The rod carries the force of an air piston out to the tooling. Heights are from its working tip, with the cylinder retracted.

Tooling screws in at the tip with a 3/8-24 UNF male thread, 10 mm long; a fitter must be able to hold the rod there. The cylinder's front face is at 3.2 mm. A U-cup for 15.875 mm starts at 4.2 mm, its free lip 15.5 mm across, and a 15.925 mm bronze bushing runs from 7.7 to 14.05 mm. The rod is pushed through both from behind, tip first, and travels 12.7 mm outward.

The piston has a 15.925 mm pilot bore from 27.1 to 28.3 mm, then a 7/16-20 UNF thread up to 43.4 mm. It is bonded on.

Expect 1,573 N of steady push and 9 kN when a load is stopped. Air may carry moisture. 5,000 a year.

Moist air and a rubbing seal ask for a rod that doesn't rust, and the threads at both ends ask for free cutting: stainless 303, turned, then ground and polished where seal and bushing run.

The flats are 12.7 mm apart and 3 mm long, so a thin spanner, up to 3 mm, reaches them even when the rod is retracted. The nose around them is 15.2 mm across, and its edges pass the 15.5 mm lip without touching. A cone then widens to full diameter at 3.9 mm, just ahead of the seal.

At the other end a shoulder at 28.3 mm takes the push. The stud is 15 mm long, with 11.6 mm of full thread. Its undercut is the weakest section: 9.4 mm across, 69 mm², so 9 kN gives 130 MPa. Corners of 1 mm radius keep the stress from peaking there.

The part in build123d (millimetres):

```python
"""Rod. The working end is z = 0."""

from math import radians, tan
from build123d import *

STROKE = 12.7
ROD_D = 15.875  # 5/8 in
ROD_OUT = 3.2  # retracted rod beyond the front face
LEAD = 0.3  # lead-in of pilots and seats
DRILL_POINT = 140
COVER_T = 12.7
SEAT_DEPTH = 2.5
ROD_SEAT_DEPTH = 2.2
END_D = 9.525
END_THREAD = 10
END_DRILL_D = 8.5
END_DRILL_DEPTH = 13.5
FLATS_AF = 12.7
FLATS_L = 3
NOSE_D = 15.2  # the flats' edges pass the seal's lip without touching it
NOSE_LEAD = 0.9  # cone behind the flats that spreads the lip
STUD_D = 11.11
STUD_L = 15
STUD_CHAMFER = 0.9
UNDERCUT_R = 1  # round corners, as the load's blow at the front stop passes here
UNDERCUT_D = 9.4
UNDERCUT_W = 2.5
FRONT_Z = ROD_OUT
SEAT_FLOOR = COVER_T - SEAT_DEPTH  # from a cover's outer face
PISTON_Z = FRONT_Z + SEAT_FLOOR + STROKE
SHOULDER_Z = PISTON_Z + ROD_SEAT_DEPTH
ROD_L = SHOULDER_Z + STUD_L
OUTER_FACE = Plane((0, 0, 0), x_dir=(1, 0, 0), z_dir=(0, 0, -1))


def point_length(d, angle=DRILL_POINT):
    """Length of a drill's cone."""
    return d / 2 / tan(radians(angle / 2))


def section(points):
    """A half section from (radius, height) corners, to be revolved about z."""
    with BuildSketch(Plane.XZ, mode=Mode.PRIVATE) as half:
        with BuildLine():
            Polyline(*points, close=True)
        make_face()
    return half.sketch


def blind_hole(d, depth, angle=DRILL_POINT):
    """What a drill takes out below z = 0, with its cone."""
    with BuildPart(mode=Mode.PRIVATE) as hole:
        revolve(section([(0, 0), (d / 2, 0), (d / 2, -depth), (0, -depth - point_length(d, angle))]), Axis.Z)
    return hole.part


body, stud, undercut = ROD_D / 2, STUD_D / 2, UNDERCUT_D / 2
tap_drill = blind_hole(END_DRILL_D, END_DRILL_DEPTH)
with BuildPart() as rod:
    revolve(section([(0, 0), (NOSE_D / 2 - LEAD, 0), (NOSE_D / 2, LEAD), (NOSE_D / 2, FLATS_L),
                     (body, FLATS_L + NOSE_LEAD), (body, SHOULDER_Z - LEAD),
                     (body - LEAD, SHOULDER_Z), (stud, SHOULDER_Z), (stud, ROD_L - STUD_CHAMFER), (stud - STUD_CHAMFER, ROD_L),
                     (0, ROD_L)]), Axis.Z)
    with BuildSketch(Plane.XZ):
        with Locations((undercut, SHOULDER_Z)):
            RectangleRounded(body, UNDERCUT_W, UNDERCUT_R, align=(Align.MIN, Align.MIN))
    revolve(axis=Axis.Z, mode=Mode.SUBTRACT)
    with Locations(OUTER_FACE):
        add(tap_drill, mode=Mode.SUBTRACT)
        CounterSinkHole(END_D / 2, END_D / 2 + LEAD, END_THREAD, 90)
    with BuildSketch():
        with PolarLocations(FLATS_AF / 2, 2):
            Rectangle(body, ROD_D, align=(Align.MIN, Align.CENTER))
    extrude(amount=FLATS_L, mode=Mode.SUBTRACT)

result = rod.part
```
